This body holds an electric gripper's drive; 400 a year, dry workshops, IP40. Datum: output axis, z up from the lower rim, mm. Guard (rebated 1.1 inside its edge) and cover are 115×66, R5; the cover's feet stand at z 58, inside a 2.4 mm light band on the rim. The guide plate seats at z 12: M3 at (±48.5, ±27.5), 3 mm dowels at (±51, 0). Gears fill z 12–28, with 3 mm pins at (-21.84, 10.65), (-20.36, -10.55) and a 13×5 output bearing. Motor, 43×21.6, pilot 12: (-32.70, 6.44), three M3 on 22 mm from 80°. Brake, 32×14, two 9×4 bearings: (0.53, -12.74), three M2 on 28 mm from 50°. Board at z 56.5: M2.5 at (±32, -26), (32, 26), (-8, 26). Cover and arm plate: M3 at ±(50.5, 18), M4 at (±50.5, ±26), 6 mm sleeves in the rear two. M8 connector: rear wall, x 12, z 39.5. Motor lead's clip: M2.5 at (4, 22.5), on the partition. A crash puts 51 N m on the M4 screws.

Gears and electronics need separate rooms, and the gear centres must be true. One block of 6061 with a partition across it does both. At 400 a year it is milled from billet and anodised. The dowel holes, gear-pin holes, output bearing seat and motor pilot are bored in one holding, so their spacing doesn't depend on a second clamping.

The walls are 2 mm thick, and pillars and bosses stand only where screws or dowels go. The partition is 3 mm, enough for the pins' tips and the motor's countersunk screws. Between x 16 and 44.5, where it holds neither, a pocket on the gear side thins it to 1.6 mm to save weight. Under the brake and over the output axis it rises to a 9 mm deck, because the two brake bearings need 8 mm and the output bearing 5 mm. Inner corners of 5.2 mm let a 10 mm cutter run round. A lip 0.8 mm thick and 1.5 mm high enters the guard's rebate. The connector's hole has a flat, so the connector can't turn when its nut is tightened. Two shallow grooves run round the outside.

CAD program (CadQuery, mm):

```python
"""Housing. The solid lies on the brief's datum; the Z_ constants and PORT_Z count from the fingertips, 107.5 mm below its lower rim."""

import math
import cadquery as cq

LENGTH, DEPTH, CORNER_R = 115, 66, 5
GUARD_H = 13
HOUSING_H = 58
GROOVE_DROPS, GROOVE_W = (5, 11), 1.3
GROOVE_DEEP = 0.5
LEAD = 0.3  # lead-in of bores and shaft ends
TIP_H, LAP_H, POST_H, FOOT_T = 65, 23, 40, 11
SLEEVE_D = 6
JAW_PROUD = 1.5
JAW_NECK_H = 6.5
JAW_T = 5.5
GUIDE_H = 10
WALL, POCKET_R, PLAY = 2, 5.2, 0.1
IN_X, IN_Y = LENGTH / 2 - WALL, DEPTH / 2 - WALL
LIP_T, LIP_H = 0.8, 1.5
PLATE_T = 4.5
GEAR_ROOM_H, PARTITION_T, DECK_T, DECK_LOBE = 16, 3, 9, 3
THIN_X = (16, 44.5)
THIN_DEEP = 1.4
PLATE_SCREW_X, PLATE_SCREW_Y, PLATE_PILLAR_R, DOWEL_X, DOWEL_BOSS_R = 48.5, 27.5, 3.2, 51, 3.5
STACK_X, STACK_Y, PILLAR_R, COVER_SCREW_Y = 50.5, 26, 4, 18
STACK_SEAT = 3
Z_POST = TIP_H - LAP_H
Z_FOOT = Z_POST + POST_H
Z_JAW = Z_FOOT + FOOT_T
Z_GUARD = Z_JAW + JAW_PROUD
Z_HOUSING = Z_GUARD + GUARD_H
Z_BAND = Z_HOUSING + HOUSING_H
Z_CARRIAGE = Z_JAW + JAW_NECK_H + JAW_T
Z_PLATE = Z_CARRIAGE + GUIDE_H
Z_GEARS = Z_PLATE + PLATE_T
Z_PARTITION = Z_GEARS + GEAR_ROOM_H
Z_MOTOR = Z_PARTITION + PARTITION_T
Z_DECK = Z_PARTITION + DECK_T
BOARD_DROP = 1.5
Z_BOARD = Z_BAND - BOARD_DROP
MOTOR_PINION, FIRST_WHEEL = (0.5, 19), (0.5, 65)
FIRST_PINION, SECOND_WHEEL = (0.5, 21), (0.5, 64)
SECOND_PINION, OUTPUT_WHEEL = (0.6, 21), (0.6, 60)
SECOND_WAY, FIRST_WAY, MOTOR_WAY, BRAKE_WAY = 154, 274, 126, -6  # from each axis to the next
PIN_PRESS = 0.02
JOURNAL = 0.008
PIN_SLIP = 0.03
PIN_D = 3
DOWEL_SUNK = 7
UPPER_BEARING = (6, 13, 5, 8.2)
BRAKE_BEARING = (4, 9, 4, 5.6)
UPPER_RELIEF_D = 10.5
BRAKE_RELIEF_D = 7
FLATS_PLAY = 0.05
MOTOR_PILOT_D = 12
MOTOR_PCD = 22
MOTOR_SCREW_WAY = 80
BRAKE_PCD = 28
BRAKE_SCREW_WAY = 50
BOARD_RIB_R = 3.5
BOARD_SCREWS = [(-32, -26), (32, -26), (32, 26), (-8, 26)]
LEAD_CLIP_AT = (4, 22.5)
PORT_X = 12
PORT_Z = 147
PORT_D = 8
PORT_FLAT = 3.4
PORT_CORNER_R = 1.1
THREAD_PITCH = {2: 0.4, 2.5: 0.45, 3: 0.5, 4: 0.7, 5: 0.8, 6: 1}
CLEARANCE = {2: 2.2, 2.5: 2.7, 3: 3.4, 4: 4.5, 5: 5.5, 6: 6.6}
REAM_SHORT, REAM_STOCK = 0.5, 0.1
SUNK_HEAD_D = 6.8  # countersink of an ISO 10642 M3 screw
THREAD_DEEP = {"plate": 9, "stack": 10.5, "cover": 8, "guard": 8, "board": 6.5, "post": 11}
FLIP = cq.Location((0, 0, 0), (1, 0, 0), 180)


def polar(radius, angle, centre=(0, 0)):
    return centre[0] + radius * math.cos(math.radians(angle)), centre[1] + radius * math.sin(math.radians(angle))


def centres(a, b):
    return a[0] * (a[1] + b[1]) / 2


def opposite(points):
    """The points, and the same again half a turn on."""
    return [*points, *((-x, -y, *rest) for x, y, *rest in points)]


def four(x, y):
    return opposite([(x, y), (-x, y)])


SECOND_AT = polar(centres(SECOND_PINION, OUTPUT_WHEEL), SECOND_WAY)
FIRST_AT = polar(centres(FIRST_PINION, SECOND_WHEEL), FIRST_WAY, SECOND_AT)
MOTOR_AT = polar(centres(MOTOR_PINION, FIRST_WHEEL), MOTOR_WAY, FIRST_AT)
BRAKE_AT = polar(centres(MOTOR_PINION, FIRST_WHEEL), BRAKE_WAY, FIRST_AT)
MOTOR_SCREWS = [polar(MOTOR_PCD / 2, MOTOR_SCREW_WAY + 120 * k, MOTOR_AT) for k in range(3)]
BRAKE_SCREWS = [polar(BRAKE_PCD / 2, BRAKE_SCREW_WAY + 120 * k, BRAKE_AT) for k in range(3)]
STACK_SCREWS = four(STACK_X, STACK_Y)
STACK_SLEEVES = [(-STACK_X, STACK_Y), (STACK_X, STACK_Y)]  # both at the rear, so cover and arm plate go on one way only
COVER_SCREWS = opposite([(STACK_X, COVER_SCREW_Y)])
PLATE_SCREWS = four(PLATE_SCREW_X, PLATE_SCREW_Y)
DOWELS = opposite([(DOWEL_X, 0)])
GEAR_PINS = [FIRST_AT, SECOND_AT]


def profile(corners, z=0.0):
    """A polygon, ready to extrude from height z; a corner's third number is its radius."""
    wire = cq.Wire.makePolygon([(x, y, z) for x, y, *_ in corners], close=True)
    for x, y, *radius in corners:
        if radius:
            vertex = min(wire.Vertices(), key=lambda v: math.dist(v.toTuple(), (x, y, z)))
            wire = wire.fillet2D(radius[0], [vertex])
    return cq.Workplane("XY", origin=(0, 0, z)).newObject([wire]).toPending()


def body_outline(inset=0.0, z=0.0):
    return profile([(x, y, CORNER_R - inset) for x, y in four(LENGTH / 2 - inset, DEPTH / 2 - inset)], z)


def turned(points):
    """A solid of revolution about z, from (radius, z) corners."""
    return cq.Workplane("XZ").polyline(points).close().revolve(360, (0, 0, 0), (0, 1, 0))


def bore(*steps, lead=LEAD):
    """A stepped hole with a lead-in, down from z = 0; each step is (diameter, depth)."""
    points, top = [(0, 0), (steps[0][0] / 2 + lead, 0)], lead
    for d, depth in steps:
        points += [(d / 2, -top), (d / 2, -depth)]
        top = depth
    return turned([*dict.fromkeys(points), (0, -top)])


def drill_depth(size, thread):
    return thread + 3 * THREAD_PITCH[size]


def tapped(size, thread):
    """A blind thread and the core hole under it."""
    return bore((size, thread), (size - THREAD_PITCH[size], drill_depth(size, thread)), lead=0)


def reamed(d, depth):
    """A blind hole with a flat floor. The reamer stops short of the floor, and a pin's chamfer lies in that last part."""
    return bore((d, depth - REAM_SHORT), (round(d) - REAM_STOCK, depth))


def countersunk(depth):
    return bore((CLEARANCE[3], depth), lead=(SUNK_HEAD_D - CLEARANCE[3]) / 2)


def sink(body, cutter, points, z, turn=cq.Location()):
    """Takes the cutter out of the body at each point; with FLIP it enters from below."""
    tool = cutter.val()
    return body.cut(
        cq.Workplane("XY", origin=(0, 0, z)).pushPoints(points).eachpoint(lambda loc: tool.moved(loc * turn))
    )


def room_corners(ribs=()):
    """The upper room's outline, anticlockwise round the four pillars and the board's ribs."""
    x, y, r = IN_X, IN_Y, POCKET_R
    inner = STACK_X - PILLAR_R
    right, left = (p - PILLAR_R for p in (COVER_SCREW_Y, STACK_Y))
    corners = []
    for side in (1, -1):
        rear = [(x, right, r), (inner, right, 3), (inner, y, r)]
        for rib_x, rib_y in sorted(((side * a, side * b) for a, b in ribs if side * b > 0), reverse=True):
            a, b, tip, foot = rib_x + BOARD_RIB_R, rib_x - BOARD_RIB_R, rib_y - BOARD_RIB_R, POCKET_R
            rear += [(a, y, foot), (a, tip, 2.5), (b, tip, 2.5), (b, y, foot)]
        rear += [(-inner, y, r), (-inner, left, 3), (-x, left, r)]
        corners += [(side * a, side * b, c) for a, b, c in rear]
    return corners


def bay_outline(z=0.0):
    return profile([(x, y, POCKET_R) for x, y in four(IN_X, IN_Y)], z)


def gear_room(z=0.0):
    """Runs round the two dowels' bosses and the four pillars that carry the guide plate."""
    boss_x, boss_y, r = DOWEL_X - DOWEL_BOSS_R, DOWEL_BOSS_R, POCKET_R
    x, y = PLATE_SCREW_X - PLATE_PILLAR_R, PLATE_SCREW_Y - PLATE_PILLAR_R
    return profile(opposite([(IN_X, -boss_y, r), (boss_x, -boss_y, 2), (boss_x, boss_y, 2), (IN_X, boss_y, r), (IN_X, y, r), (x, y, 1), (x, IN_Y, r),
                             (-x, IN_Y, r), (-x, y, 1), (-IN_X, y, r)]), z)


def board_room(z=0.0):
    return profile(room_corners(), z)


def motor_room(z=0.0):
    return profile(room_corners(BOARD_SCREWS), z)


def rounded_box(xs, half, z=0.0):
    return profile([(xs[0], -half, POCKET_R), (xs[1], -half, POCKET_R), (xs[1], half, POCKET_R), (xs[0], half, POCKET_R)], z)


def deck_outline(z=0.0):
    """The raised floor that carries the output shaft's upper bearing, and the brake on three lobes."""
    (ax, ay), (bx, by), (cx, _) = BRAKE_SCREWS
    lobe, boss, r = DECK_LOBE, UPPER_BEARING[1] / 2 + 2, POCKET_R
    left, right, foot, waist = cx - lobe, cx + lobe, r + PLAY, BRAKE_AT[1] - BRAKE_BEARING[1] / 2 - lobe
    return profile([(left - foot, -IN_Y - 1), (right + foot, -IN_Y - 1), (right + foot, -IN_Y), (right, -IN_Y, r), (right, BRAKE_AT[1], r), (ax + lobe, ay - 1, 2), (ax + lobe, boss, 8),
                    (-boss, boss, 7), (-boss, -5, r), (bx - lobe, by + 2, 2), (bx - lobe, by - lobe, 2), (left, waist, r), (left, -IN_Y, r), (left - foot, -IN_Y)], z)


def port_hole():
    """A round hole with a flat on its +x side."""
    d, flat = PORT_D + 2 * PLAY, PORT_FLAT + FLATS_PLAY
    return (
        cq.Sketch()
        .circle(d / 2)
        .push([(flat + d / 2, 0)])
        .rect(d, d, mode="s")
        .reset()
        .vertices()
        .fillet(PORT_CORNER_R)
    )


gears, partition, floor, deck, board = (z - Z_HOUSING for z in (Z_GEARS, Z_PARTITION, Z_MOTOR, Z_DECK, Z_BOARD))
housing = body_outline().extrude(HOUSING_H)
housing = housing.union(body_outline(WALL - LIP_T).extrude(-LIP_H))  # lip for the guard
for drop in GROOVE_DROPS:
    z = HOUSING_H - drop - GROOVE_W / 2
    housing = housing.cut(body_outline(-1, z).extrude(GROOVE_W).cut(body_outline(GROOVE_DEEP, z).extrude(GROOVE_W)))
housing = (
    housing
    .cut(bay_outline(-LIP_H).extrude(LIP_H + gears))
    .cut(gear_room(gears).extrude(GEAR_ROOM_H))
    .cut(rounded_box(THIN_X, IN_Y - 0.5, partition).extrude(THIN_DEEP))
    .cut(motor_room(floor).extrude(board - floor))
    .cut(board_room(board).extrude(BOARD_DROP))
    .union(deck_outline(floor).extrude(deck - floor))
)
# from below
housing = sink(housing, tapped(3, THREAD_DEEP["plate"]), PLATE_SCREWS, gears, FLIP)
housing = sink(housing, reamed(PIN_D - PIN_PRESS, DOWEL_SUNK), DOWELS, gears, FLIP)
housing = sink(housing, bore((PIN_D + PIN_SLIP, PARTITION_T), lead=2 * LEAD), GEAR_PINS, partition, FLIP)
housing = sink(housing, bore((UPPER_BEARING[1] - JOURNAL, UPPER_BEARING[2]), (UPPER_RELIEF_D, UPPER_BEARING[2] + 1)), [(0, 0)], partition, FLIP)
housing = sink(housing, countersunk(PARTITION_T), MOTOR_SCREWS, partition, FLIP)
# from above; the motor pilot goes right through, so it can be bored from below with the output bearing's seat
housing = sink(housing, bore((MOTOR_PILOT_D, PARTITION_T)), [MOTOR_AT], floor)
housing = sink(housing, bore((BRAKE_BEARING[1] - JOURNAL, 2 * BRAKE_BEARING[2]), (BRAKE_RELIEF_D, DECK_T)), [BRAKE_AT], deck)
housing = sink(housing, bore((2, DECK_T), lead=0), BRAKE_SCREWS, deck)
housing = sink(housing, bore((2.5, PARTITION_T), lead=0), [LEAD_CLIP_AT], floor)
housing = sink(housing, tapped(2.5, THREAD_DEEP["board"]), BOARD_SCREWS, board)
housing = sink(housing, tapped(3, THREAD_DEEP["cover"]), COVER_SCREWS, HOUSING_H)
housing = sink(housing, tapped(4, THREAD_DEEP["stack"]), STACK_SCREWS, HOUSING_H)
housing = sink(housing, bore((SLEEVE_D, STACK_SEAT)), STACK_SLEEVES, HOUSING_H)
housing = housing.cut(
    cq.Workplane("XZ", origin=(PORT_X, DEPTH / 2, PORT_Z - Z_HOUSING)).placeSketch(port_hole()).extrude(WALL)
)

result = housing
```
